Two of these join the deck of a sewer crawler to its camera mount and keep the camera level as it rises. Each turns on two parallel 6 mm shoulder screws, 205 mm apart, in flanged bushes that are 8 mm outside, with a 2.9 mm barrel and a 0.8 mm flange. Between the screw's washer and the face behind there is 4 mm for link and flange. With the lift nearly folded, the camera's weight and 15 N at its nose push about 200 N along each link. Both are exposed to grit and sewage, and 600 are made a year.

The 4 mm gap less the bush's flange leaves 3.2 mm, so 3 mm sheet fits with 0.2 mm of play. Stainless 304 needs no coating that grit could scrape off. A laser cuts the outline.

The link works as a strut. At 14 mm wide and 3 mm thick it buckles at π² × 193,000 × 31.5 / 205² = 1.4 kN, seven times its load. The ends are round about each pivot, which leaves 3 mm of metal around the 8 mm bush holes.

The laser's edge is too rough for a press fit, and the two links must match in length. Both eyes are therefore drilled and reamed in a jig, 205 mm apart. The bush bears 200 N on 6 by 2.9 mm, about 11 MPa. Tumbling breaks the cut edges.

The part in build123d (millimetres):

```python
"""Front link."""

import math
from collections import namedtuple
from build123d import *

NZ = (0, 0, -1)
Bore = namedtuple("Bore", "at way d depth kind through sink", defaults=("drill", False, 0))
PITCH = {1.6: 0.35, 2: 0.4, 3: 0.5, 4: 0.7, 5: 0.8, 6: 1}
TAP_RUN_OUT = 2
DRILL_POINT = 140
REAM_RUN_OUT, REAM_BLIND_TO = 0.6, 8  # drilled past a blind reamed hole; wider blind seats are bored
LINK_L = 205
LINK_W = 14
LINK_T = 3
BUSH_D = 8


def drill(bores, point=DRILL_POINT):
    """Cuts holes in the part that is being built. Threads stand at their major diameter."""
    cutters = []
    for b in bores:
        r, end = b.d / 2, b.depth
        rows = [(0, 0), (b.sink / 2, 0), (r, b.sink / 2 - r), (r, end)] if b.sink else [(0, 0), (r, 0), (r, end)]
        if b.kind == "tap" and not b.through:
            r, end = r - PITCH[b.d] / 2, end + TAP_RUN_OUT * PITCH[b.d]
            rows += [(r, b.depth), (r, end)]
        if b.kind == "ream" and not b.through and b.d <= REAM_BLIND_TO:
            r, end = r - (0.1 if b.d > 3.5 else 0.05), end + REAM_RUN_OUT
            rows += [(r, b.depth), (r, end)]
        pointed = b.kind in ("tap", "drill") and not b.through
        rows.append((0, end + pointed * r / math.tan(math.radians(point / 2))))
        section = Face(Wire.make_polygon([(u, 0, v) for u, v in rows]))
        cutters.append(Plane(b.at, z_dir=b.way).location * Solid.revolve(section, 360, Axis.Z))
    add(cutters, mode=Mode.SUBTRACT)


def slot(a, b, width, plane=Plane.XY):
    with BuildSketch(plane) as sketch:
        SlotCenterPoint(((a[0] + b[0]) / 2, (a[1] + b[1]) / 2), b, width)
    return sketch.sketch


LINK_BORES = [Bore((x, 0, LINK_T), NZ, BUSH_D, LINK_T, "ream", True) for x in (0, LINK_L)]

with BuildPart() as link:
    extrude(slot((0, 0), (LINK_L, 0), LINK_W), LINK_T)
    drill(LINK_BORES)

result = link.part
```
